On a welding robot's elbow, a 4.2 kg wire feeder stands on two insulating rails, and the welding hose and a coolant flow switch need a hold beside it. The datum is the rails' top, midway between their four M6 inserts at x = ±71, y = ±38 mm. The feeder's foot, 160 by 90 mm, uses the same four screws; its body fills y = ±46 up to 139 mm above the rails. On the −y side, facing outward, the hose holder needs M5 threads at x = −41, 24 and 104 mm up, and the switch needs M4 at x = −57 and −3, 121 and 185 mm up. The hose may pull outward with 100 N, 64 mm up. Spatter and coolant; 1,500 a year.

Floor and side can be one piece, so I cut it from 5 mm S235 sheet and fold it once. The floor, 168 by 110 mm, lies between rails and feeder and shares their four screws. The side rises to 194 mm, past the switch's upper screws.

Hose pull bends the side at the fold: 100 N × 59 mm above the floor is 5.9 N m, on a section modulus of 168 × 5² / 6 = 700 mm³, which makes 8 MPa. The thickness is there for the threads, six turns for M5 and seven for M4, so no nuts are needed behind the feeder.

The side's inner face stands 5 mm off the feeder's body. With a 5 mm inside radius, the bend ends 1 mm short of the feeder's foot, which therefore lies flat. The edges of the two floor holes next to the bend are only 4.7 mm from it, less than the sheet's thickness, and folding would draw them oval, so these two are drilled after the fold. Above the floor the side narrows to 74 mm, just enough for holder and switch. Zinc plating keeps off rust.

The model, in build123d:

```python
"""Feeder bracket. The brief's datum lies at x = -63, y = 0, z = 158."""

import math
from collections import namedtuple
from build123d import *

Holes = namedtuple("Holes", "side level spots d depth kind sink", defaults=("clear", 0))
Bore = namedtuple("Bore", "side level at d depth lead", defaults=(0,))
Pocket = namedtuple("Pocket", "side level discs depth")


def sign(side):
    return -1 if side[0] == "-" else 1


def polar(radius, angle, about=(0, 0)):
    return about[0] + radius * math.cos(math.radians(angle)), about[1] + radius * math.sin(math.radians(angle))


def grid(us, vs):
    return tuple((u, v) for u in us for v in vs)


def grown(discs, by):
    return [(u, v, r + by) for u, v, r in discs]


def band(discs):
    """For each disc: where the outline meets it, the middle of its arc, and where it leaves."""
    leaves = [math.degrees(math.atan2(b[1] - a[1], b[0] - a[0]) - math.acos((a[2] - b[2]) / math.dist(a[:2], b[:2])))
              for a, b in zip(discs, discs[1:] + discs[:1])]
    arcs = []
    for (u, v, r), start, end in zip(discs, leaves[-1:] + leaves[:-1], leaves):
        wrap = (end - start) % 360 if r > 0 else -((start - end) % 360)
        arcs.append([polar(r, start + wrap * share, (u, v)) for share in (0, 0.5, 1)])
    return arcs


PITCH = {3: 0.5, 4: 0.7, 5: 0.8, 6: 1, 8: 1.25, 10: 1.5, 12: 1.75, 16: 2}  # ISO 261
TAP_DRILL = {3: 2.5, 4: 3.3, 5: 4.2, 6: 5, 8: 6.8, 10: 8.5, 12: 10.2, 16: 14}
CLEAR = {3: 3.4, 4: 4.5, 5: 5.5, 6: 6.6, 8: 9, 10: 11, 12: 13.5, 16: 18}  # ISO 273
SINK = {3: 6.5, 4: 8, 5: 10, 6: 11, 8: 15, 10: 17.5, 12: 20, 16: 26}  # counterbores
DRILL_POINT = 140
FEEDER_DECK = 109
POST_H, FEEDER_PLATE_T, RAIL_H, BRACKET_T = 25, 8, 16, 5
FEEDER_PLATE_Z = FEEDER_DECK + POST_H
RAIL_Z = FEEDER_PLATE_Z + FEEDER_PLATE_T
BRACKET_Z = RAIL_Z + RAIL_H
FEEDER_Z = BRACKET_Z + BRACKET_T
RAILS = (-134, 8)
FEEDER_SCREWS = (-38, 38)
BRACKET_X, BRACKET_Y, BRACKET_TOP, BRACKET_R = (-148, 20), (-56, 54), 352, 5
BRACKET_UPRIGHT = [(BRACKET_X[1], 184), (-20, 184), (-56, 250), (-56, BRACKET_TOP), (-130, BRACKET_TOP), (-130, 215), (BRACKET_X[0], 205)]
BRACKET_HOLES = Holes("+Z", FEEDER_Z, grid(RAILS, FEEDER_SCREWS), 6, BRACKET_T)
END_HOLDER_AT = (-104, 222)
END_HOLDER_HOLES = Holes("-Y", BRACKET_Y[0], grid(END_HOLDER_AT[:1], (END_HOLDER_AT[1] - 40, END_HOLDER_AT[1] + 40)), 5, BRACKET_T, "tap through")
FLOW_BOX_HOLES = Holes("-Y", BRACKET_Y[0], grid((-120, -66), (279, 343)), 4, BRACKET_T, "tap through")
AXES = {"X": ((1, 0, 0), (0, 1, 0), (0, 0, 1)), "Y": ((0, 1, 0), (1, 0, 0), (0, 0, 1)), "Z": ((0, 0, 1), (1, 0, 0), (0, 1, 0))}
ADD, CUT, KEEP, ASIDE = Mode.ADD, Mode.SUBTRACT, Mode.INTERSECT, Mode.PRIVATE


def spot(side, level, u=0, v=0):
    normal, first, second = (Vector(a) for a in AXES[side[-1]])
    return normal * level + first * u + second * v


def on(side, level, u=0, v=0):
    """The plane that looks toward side, with its origin at a spot."""
    return Plane(spot(side, level, u, v), x_dir=AXES[side[-1]][1], z_dir=spot(side, sign(side)))


def outline(side, level, discs):
    if len(discs) == 1:
        return Wire.make_circle(discs[0][2], on(side, level, *discs[0][:2]))
    arcs, edges = [[spot(side, level, *p) for p in arc] for arc in band(discs)], []
    for arc, following in zip(arcs, arcs[1:] + arcs[:1]):
        edges += [Edge.make_three_point_arc(*arc), Edge.make_line(arc[2], following[0])]
    return Wire(edges)


def feature(solid, mode):
    if mode != ASIDE:
        add(solid, mode=mode)
    return solid


def rim(solid, axis, level):
    """The edges of a solid that lie at a level."""
    return [e for e in solid.edges() if all(abs((e @ t).dot(spot(axis, 1)) - level) < 1e-4 for t in (0, 0.5, 1))]


def slab(axis, start, end, discs, draft=0, edge=0, heel=0, mode=ADD, stock=(0, 0)):
    """An outline extruded from start to end; it narrows by the draft, and is rounded at its end (edge) and start (heel)."""
    if any(stock):  # a casting's machining stock carries the draft on
        way = math.copysign(1, end - start)
        start, end, discs = start - way * stock[0], end + way * stock[1], grown(discs, stock[0] * math.tan(math.radians(draft)))
    if draft:
        top = grown(discs, -abs(end - start) * math.tan(math.radians(draft)))
        if len(discs) == 1:
            solid = Solid.make_cone(discs[0][2], top[0][2], abs(end - start), on("+-"[end < start] + axis[-1], start, *discs[0][:2]))
        else:
            solid = Solid.make_loft([outline(axis, start, discs), outline(axis, end, top)], ruled=True)
    else:
        solid = Solid.extrude(Face(outline(axis, start, discs)), spot(axis, end - start))
    for radius, level in ((edge, end), (heel, start)):
        if radius:
            solid = solid.fillet(radius, rim(solid, axis, level))
    return feature(solid, mode)


def prism(axis, start, end, corners, mode=ADD):
    return feature(Solid.extrude(Face(Wire.make_polygon([spot(axis, start, *p) for p in corners])), spot(axis, end - start)), mode)


def turned(profile, plane=Plane.XY, mode=ADD):
    """A profile of (diameter, height) revolved about the plane's normal."""
    section = Face(Wire.make_polygon([plane.from_local_coords((d / 2, 0, z)) for d, z in profile]))
    return feature(Solid.revolve(section, 360, Axis(plane.origin, plane.z_dir)), mode)


def drill_depth(holes):
    """How far the drill's full diameter goes in a blind hole."""
    return holes.depth + {"tap": 2.5 * PITCH.get(holes.d, 0), "ream": 1}.get(holes.kind, 0)


def drill_size(holes):
    if holes.kind.startswith("tap"):
        return TAP_DRILL[holes.d]
    return CLEAR[holes.d] if holes.kind == "clear" else round(holes.d - 0.2 * (holes.kind == "ream"), 1)


def drill_point(d):
    return d / 2 / math.tan(math.radians(DRILL_POINT / 2))


def hole_profile(holes):
    d, drill = holes.d, drill_size(holes)
    if holes.kind in ("tap", "ream", "blind"):
        deep = drill_depth(holes)
        steps = [(d, 0), (d, -holes.depth)] + [(drill, -holes.depth), (drill, -deep)] * (deep > holes.depth)
        return [(0, 0), *steps, (0, -deep - drill_point(drill))]
    size = drill if holes.kind == "clear" else d
    mouth = [(SINK[d], 0), (SINK[d], -holes.sink), (size, -holes.sink)] if holes.sink else [(size, 0)]
    return [(0, 0), *mouth, (size, -holes.depth), (0, -holes.depth)]


def machine(cuts):
    """Bores, pockets and holes."""
    for cut in cuts:
        if isinstance(cut, Pocket):
            slab(cut.side, cut.level, cut.level - sign(cut.side) * cut.depth, cut.discs, mode=CUT)
        elif isinstance(cut, Bore):
            mouth = [(cut.d + 2 * cut.lead, 0), (cut.d, -cut.lead)] if cut.lead else [(cut.d, 0)]
            turned([(0, 0), *mouth, (cut.d, -cut.depth), (0, -cut.depth)], on(cut.side, cut.level, *cut.at), CUT)
        else:
            add([turned(hole_profile(cut), on(cut.side, cut.level, *p), ASIDE) for p in cut.spots], mode=CUT)


near, far = BRACKET_Y
with BuildPart() as bracket:
    prism("X", *BRACKET_X, [(near, BRACKET_Z), (far, BRACKET_Z), (far, FEEDER_Z), (near + BRACKET_T, FEEDER_Z), (near + BRACKET_T, BRACKET_TOP), (near, BRACKET_TOP)])
    for y, z, radius in ((near + BRACKET_T, FEEDER_Z, BRACKET_R), (near, BRACKET_Z, BRACKET_R + BRACKET_T)):
        fillet(bracket.edges().filter_by(Axis.X).sort_by_distance((sum(BRACKET_X) / 2, y, z))[0], radius)
    prism("Y", near, far, [(BRACKET_X[0], BRACKET_Z), (BRACKET_X[1], BRACKET_Z), *BRACKET_UPRIGHT], KEEP)
    machine([BRACKET_HOLES, END_HOLDER_HOLES, FLOW_BOX_HOLES])

result = bracket.part
```
